Handle and tie of a blade lock on a small combat robot. An upright pin stands in the blade; this bar crosses the pin and links it to the frame, so the blade can't turn either way. Datum: the point where the bar crosses the pin's axis, in mm.

- Pin: 6.8 diameter, with a 3.1 cross hole. The bar is bonded there.
- Frame plate: a 3.4 hole, 22 from the pin's axis, with the plate's faces 7.5 and 10 below the datum.
- Lifting the lock by 10 must free it from the plate.
- The other side of the pin needs enough bar for a finger.
- Load: 220 N along the bar, taken by the plate's hole.
- It must spring back, not stay bent, and not rust.
- 100 a year.

The two holes call for 3 mm round stock, and a bent wire makes both handle and tie in one piece. At the frame plate, 220 N acts 8.75 mm below the bar's centre line. On a 3 mm section that bends the hook to about 730 MPa. Soft stainless would stay bent, so I use 301 spring wire, which yields near 1,100.

The bar runs straight through the pin and leaves 11.6 mm on the free side for a finger. On the other side it turns down once, with a 6 mm radius, 22 mm from the pin's axis.

The hook reaches 13 mm below the bar. That takes it right through the plate and 3 mm beyond, yet it comes free after 5.5 mm of lift, well within the 10 mm available. Both ends have a 0.5 mm chamfer, which helps the hook find its hole and keeps the handle from scratching.

The part in OpenSCAD (millimetres):

```openscad
// Cross bar. Handle and hook of the safety pin, of spring wire; it crosses the pin's axis at the origin.

$fn = 96;

BAR_D = 3;
BAR_TAIL = 15;
// the bar's inner end hooks through the lower plate, and so ties the blade to the frame
HOOK_REACH = 22;
HOOK_DROP = 13;
HOOK_R = 6;
HOOK_LEAD = 0.5;

eps = 0.01;

// Straight wire along +z, chamfered at its z = 0 end
module leg(length) {
    rotate_extrude()
        polygon([
            [0, 0],
            [BAR_D / 2 - HOOK_LEAD, 0],
            [BAR_D / 2, HOOK_LEAD],
            [BAR_D / 2, length],
            [0, length]
        ]);
}

// Quarter turn of wire about the origin, from +x to +z
module bend() {
    rotate([90, 0, 0])
        rotate_extrude(angle = 90)
            translate([HOOK_R, 0])
                circle(d = BAR_D);
}

union() {
    // handle
    translate([-BAR_TAIL, 0, 0])
        rotate([0, 90, 0])
            leg(BAR_TAIL + HOOK_REACH - HOOK_R + eps);

    translate([HOOK_REACH - HOOK_R, 0, -HOOK_R])
        bend();

    // hook
    translate([HOOK_REACH, 0, -HOOK_DROP])
        leg(HOOK_DROP - HOOK_R + eps);
}
```
